The right aileron of our survey drone is a thin hollow wedge made as two halves on a sheet of hinge cloth. This job is the upper half.

The datum is the hinge axis at the control horn, with x outboard along it. The cloth is 0.4 mm thick, centred on the axis, and runs through to the trailing edge, 36 mm behind. At the hinge the wing's surface stands 7.8 mm above the axis. The wing's rear wall ends 0.6 ahead of the axis. The flap ends at x -161. The wing tip's face crosses the hinge at x 505, 3.6 degrees off square.

The aileron swings 20 degrees up and 15 down. A horn below it sends a 7.7 mm round peg up through both halves, 19 behind the axis, and the servo can put 0.8 N m into it. The wing skin beside it is ASA and gets hot in the sun. Volume: 40 a year.

Since the wing beside it is ASA, I form this half from ASA too: both sides of the hinge then grow alike and the cloth does not pucker. Vacuum forming suits a shallow tray 655 mm long, and a 1.05 mm wall keeps the weight behind the hinge low.

The front face starts 0.6 mm behind the axis and leans back by 20 degrees, which is the upward throw, so it does not strike the wing's wall. The ends lean by 4 degrees to leave the tool, and the upper edges have 3 mm corners. At the outer end a small gap to the wing tip remains along the whole chord.

From 7.8 mm at the hinge the top falls straight to 0.7 above the axis plane at the rear. There the wall runs out to 0.5 mm on the cloth, and with its partner makes a trailing edge of 1.4 mm. An 8 mm hole takes the horn's peg, so the servo's torque enters both halves and not just one skin.

The model, in FreeCAD:

```python
"""Aileron top right."""

from math import cos, hypot, radians, sqrt, tan
import FreeCAD as App
import Part
from FreeCAD import Vector

KINK_X = 654
TIP_X = 1500
ROOT_CHORD = 250
TIP_CHORD = 185
WING_FOIL = (0.12, 0.02)  # thickness and camber, of the chord
EDGE_HALF = 1.2  # half the trailing edge's thickness
SKIN, SKIN_CORNER, SKIN_DRAFT = 1.05, 3, 4  # the formed skins end in a round, drafted wall at the hinge
CLOTH = 0.4
HINGE_GAP = 0.6  # from the hinge axis to the faces on either side
AILERON_X, AILERON_CHORD, AILERON_HORN_X, AILERON_RANGE = (657, 1312), 36, 810, (-20, 15)
SURFACE_EDGE = 0.7  # half the trailing edge of a control surface, whose skins run out flat on the cloth
HORN_PEG_Y = -19
HORN_PEG_D = 8


def box(x, y, z):
    """A block between two values on each axis."""
    return Part.makeBox(*(abs(b - a) for a, b in (x, y, z)), Vector(min(x), min(y), min(z)))


def rod(d, start, end):
    """A cylinder from point to point."""
    way = Vector(*end) - Vector(*start)
    return Part.makeCylinder(d / 2, way.Length, Vector(*start), way)


def prism(corners, way):
    """A flat outline drawn out along a vector."""
    points = [Vector(*corner) for corner in corners]
    return Part.Face(Part.makePolygon(points + points[:1])).extrude(Vector(*way))


def wing_chord(x):
    """Chord of the wing."""
    out = max(x - KINK_X, 0) / (TIP_X - KINK_X)
    return ROOT_CHORD + (TIP_CHORD - ROOT_CHORD) * out


def foil_height(chord, u):
    """The height of a NACA four-digit section's upper side at u of its chord."""
    thick, camber = WING_FOIL
    half = 5 * thick * (0.2969 * sqrt(u) - 0.126 * u - 0.3516 * u**2 + 0.2843 * u**3 - 0.1036 * u**4)
    mean = camber * (1 - ((u - 0.4) / (0.4 if u < 0.4 else 0.6)) ** 2)
    return (mean + half) * chord + EDGE_HALF * u


def surface_body(inset=0.0):
    """What one formed half of a control surface encloses; it runs on under the cloth and past the trailing edge, where it is trimmed."""
    start, end = (x - AILERON_HORN_X for x in AILERON_X)
    # The nose of each half is bevelled for the throw to its side; in radians.
    lean, draft = radians(max(-AILERON_RANGE[0], SKIN_DRAFT)), radians(SKIN_DRAFT)
    foot, roof, rear = -3, 15, -AILERON_CHORD - 4
    chord = wing_chord(sum(AILERON_X) / 2)
    at_hinge = foil_height(chord, 1 - AILERON_CHORD / chord)
    slope = (at_hinge - SURFACE_EDGE) / AILERON_CHORD
    high = at_hinge - inset * hypot(1, slope)
    nose = CLOTH / 2 * tan(lean) - HINGE_GAP - inset / cos(lean)
    crest = (nose - high * tan(lean)) / (1 + slope * tan(lean))
    section = [(nose - foot * tan(lean), foot), (crest, high + slope * crest), (rear, high + slope * rear), (rear - 1, foot)]
    ends = [(start + inset + foot * tan(draft), foot), (start + inset + roof * tan(draft), roof),
            (end - inset - roof * tan(draft), roof), (end - inset - foot * tan(draft), foot)]
    solid = prism([(start - 1, y, z) for y, z in section], (end - start + 2, 0, 0)).common(
        prism([(x, 10, z) for x, z in ends], (0, rear - 20, 0)))

    # the top face's front and side edges, without the rear one
    edges = []
    for edge in solid.Edges:
        middle = edge.CenterOfMass
        if abs(middle.z - high - slope * middle.y) < 1e-4 and middle.y > rear + 1:
            edges.append(edge)
    return solid.makeFillet(SKIN_CORNER - inset, edges)


half = surface_body().cut(surface_body(SKIN))
half = half.common(box((-TIP_X, TIP_X), (-AILERON_CHORD, 10), (CLOTH / 2, 20)))
half = half.cut(rod(HORN_PEG_D, (0, HORN_PEG_Y, -15), (0, HORN_PEG_Y, 15)))

result = half
Part.show(result)
```
